Design the end bracket that ties a plug-in card to a computer case. Datum: x from the board's back toward its component side, y up from the card's contact edge, z outward from the bracket's inner face.

The case suits 0.86 mm sheet. The face spans x −1.27 to 17.15. The case's ledge, at y 104.86, spans x −4.44 to 14.61 and reaches z 11.43; its screw is at x −1.27, z 5.94, and needs a 4.42 mm slot open toward −x. The flange that rests there also needs a 3.05 mm notch, centred on x 4.7, from z 7.62 out to its rim. Below, a slit takes a 10.2 mm tongue, centred on x 7.94, down to y −15.16.

The board is 1.57 mm thick, with 3.2 mm holes at y 9.35 and 64.35, z −8.54. Screws are driven from its component side; 2.67 mm is free behind it.

Shock puts 7 N along x on each board fixing; the slot stops tilting. Warm air leaves through the face. Yearly need: 10,000.

The case fixes the outline, so the free choices are the board fixing and the air outlet. I use DC01 steel, nickel plated. At 10,000 a year a progressive die pierces, taps and bends it in one pass.

Two tabs, 7.95 mm wide, bend inward and lie on the board's back. Screws come from the component side, so the threads belong in the tabs. Bare 0.86 mm sheet holds under two turns of M3; a drawn collar makes it 1.86 mm deep, and still fits the 2.67 mm behind the board. Each tab takes 7 N at 8 mm from its bend: 56 / (7.95 × 0.86² / 6) = 57 MPa, well below yield. Reliefs 1.5 mm wide beside each tab keep the bend from tearing the face.

For air, 210 staggered holes of 1.5 mm open about 3.7 cm². The webs between them are 0.97 mm, wider than the sheet is thick, so the punches leave them sound. The tongue's last 5 mm leans inward by 5°.

The model, in CadQuery:

```python
"""Bracket, on the brief's axes. Only SCREW_X and BRACKET_FACE are measured along the card, from its connector key and positive away from the bracket."""

import cadquery as cq
from math import cos, radians, sin, tan

SCREW_X = -49.65
SCREW_YS = (9.35, 64.35)
SHEET_T, BEND_R, BRACKET_FACE, BRACKET_TOP, BRACKET_L = 0.86, 0.5, -59.05, 104.86, 120.02
BRACKET_W, BRACKET_BACK, HEAD_SHIFT, HEAD_W, HEAD_DROP, EAR_DROP = 18.42, -1.27, 2.54, 19.05, 3.94, 4.56
TONGUE_W, TONGUE_DROP, TONGUE_R, KICK_L, KICK_ANGLE = 10.2, 112.75, 1.9, 5.07, 5
FLANGE_L, FLANGE_R, CASE_SLOT_W, CASE_SLOT_OUT, NOTCH_X, NOTCH_W, NOTCH_L = 11.43, 1.9, 4.42, 5.08, 4.7, 3.05, 3.81
TAB_W, TAB_L, TAB_R, RELIEF_W, RELIEF_X, COLLAR_H = 7.95, 13.2, 1.27, 1.5, 1.2, 1
PERF_D, PERF_STEP, PERF_X, PERF_Y, PERF_COLUMNS, PERF_ROWS = 1.5, 1.75, 3.2, -2.5, 7, 60
BRACKET_FRONT, BRACKET_TIP = BRACKET_BACK + BRACKET_W, BRACKET_TOP - BRACKET_L
HEAD_FRONT = BRACKET_FRONT - HEAD_SHIFT
HEAD_BACK = HEAD_FRONT - HEAD_W
TAB_HOLE_Z = BRACKET_FACE + SHEET_T - SCREW_X
PERFORATION = [(PERF_X + PERF_STEP * i, PERF_Y + PERF_STEP * j) for i in range(PERF_COLUMNS) for j in range(i % 2, PERF_ROWS, 2)]


def rounded_polygon(corners):
    """A polygon with its corners given as (x, y, corner radius)."""
    shape = cq.Sketch().face(cq.Wire.makePolygon([cq.Vector(x, y, 0) for x, y, _ in corners], close=True))
    for x, y, r in corners:
        if r:
            shape.reset().vertices(cq.selectors.NearestToPointSelector((x, y, 0))).fillet(r)
    return shape.reset()


def bracket_edges():
    """The front and the back edge of the bracket's face, each from the tongue's tip upward, as (x, y, corner radius)."""
    taper, neck = (BRACKET_W - TONGUE_W) / 2, BRACKET_TOP - TONGUE_DROP
    head, ear = BRACKET_TOP - HEAD_DROP, BRACKET_TOP - EAR_DROP
    front = [(BRACKET_FRONT - taper, BRACKET_TIP, TONGUE_R), (BRACKET_FRONT - taper, neck, 1), (BRACKET_FRONT, neck + taper, 1),
             (BRACKET_FRONT, head, 1), (HEAD_FRONT, head + HEAD_SHIFT, 0.5)]
    back = [(BRACKET_BACK + taper, BRACKET_TIP, TONGUE_R), (BRACKET_BACK + taper, neck, 1), (BRACKET_BACK, neck + taper, 1)]
    for y in SCREW_YS:  # a relief on each side of a tab
        low, high = y - TAB_W / 2, y + TAB_W / 2
        back += [(BRACKET_BACK, low - RELIEF_W, 0.5), (RELIEF_X, low - RELIEF_W, 0.5), (RELIEF_X, low, 0.5), (BEND_R, low, 0),
                 (BEND_R, high, 0), (RELIEF_X, high, 0.5), (RELIEF_X, high + RELIEF_W, 0.5), (BRACKET_BACK, high + RELIEF_W, 0.5)]
    return front, back + [(BRACKET_BACK, ear, 0.5), (HEAD_BACK, ear, 1.5)]


def flange_edge():
    """The flange's rim from its front tip round to the case screw's slot, as (x, distance from the outer face, corner radius)."""
    tip, slot, r = FLANGE_L - SHEET_T, CASE_SLOT_W / 2, CASE_SLOT_W / 2 - 0.01
    return [(HEAD_FRONT, tip, 0.5), (NOTCH_X + NOTCH_W / 2, tip, 0.5), (NOTCH_X + NOTCH_W / 2, tip - NOTCH_L, 1),
            (NOTCH_X - NOTCH_W / 2, tip - NOTCH_L, 1), (NOTCH_X - NOTCH_W / 2, tip, 0.5), (HEAD_BACK, tip, FLANGE_R),
            (HEAD_BACK, CASE_SLOT_OUT + slot, 0.5), (BRACKET_BACK + slot, CASE_SLOT_OUT + slot, r),
            (BRACKET_BACK + slot, CASE_SLOT_OUT - slot, r), (HEAD_BACK, CASE_SLOT_OUT - slot, 0.5)]


front, back = bracket_edges()
t, r, kick = SHEET_T, BEND_R, radians(KICK_ANGLE)
knee, lean = BRACKET_TIP + KICK_L, (-cos(kick), -sin(kick))
tip = (knee + KICK_L * lean[0], KICK_L * lean[1])

# side view: kicked tongue, face, bend to the flange
side = rounded_polygon([(*tip, 0), (knee, 0, r), (BRACKET_TOP + t, 0, r + t), (BRACKET_TOP + t, t + r, 0), (BRACKET_TOP, t + r, 0),
                        (BRACKET_TOP, t, r - 0.001), (knee - t * tan(kick / 2), t, r + t), (tip[0] - t * sin(kick), tip[1] + t * cos(kick), 0)])
bracket = cq.Workplane("YZ", origin=(HEAD_BACK, 0, 0)).placeSketch(side).extrude(BRACKET_FRONT - HEAD_BACK)

outline = rounded_polygon([*front, (HEAD_FRONT, BRACKET_TOP + t, 0), (HEAD_BACK, BRACKET_TOP + t, 0), *back[::-1]])
bracket = bracket.intersect(cq.Workplane("XY").placeSketch(outline).extrude(t + r, both=True))

# flange
rim = rounded_polygon([(HEAD_FRONT, r, 0), *flange_edge(), (HEAD_BACK, r, 0)])
bracket = bracket.union(cq.Workplane("XZ", origin=(0, BRACKET_TOP + t, t)).placeSketch(rim).extrude(t))

for y in SCREW_YS:  # tabs behind the board, with drawn M3 collars
    c = cos(radians(45))
    bend = (
        cq.Workplane("XZ", origin=(0, y, 0))
        .moveTo(r, t)
        .threePointArc((r - (r + t) * c, -r + (r + t) * c), (-t, -r))
        .lineTo(0, -r)
        .threePointArc((r - r * c, -r + r * c), (r, 0))
        .close()
        .extrude(TAB_W / 2, both=True)
    )
    tab = rounded_polygon([(y - TAB_W / 2, t - TAB_L, TAB_R), (y + TAB_W / 2, t - TAB_L, TAB_R), (y + TAB_W / 2, -r, 0), (y - TAB_W / 2, -r, 0)])
    screw = cq.Workplane("YZ").center(y, TAB_HOLE_Z)
    bracket = (
        bracket.union(bend)
        .union(cq.Workplane("YZ").placeSketch(tab).extrude(-t))
        .union(screw.circle((3 + t) / 2).extrude(-(t + COLLAR_H)))
        .cut(screw.circle(3 / 2).extrude(-(t + COLLAR_H)))
    )

result = bracket.cut(cq.Workplane("XY").pushPoints(PERFORATION).circle(PERF_D / 2).extrude(t))
```
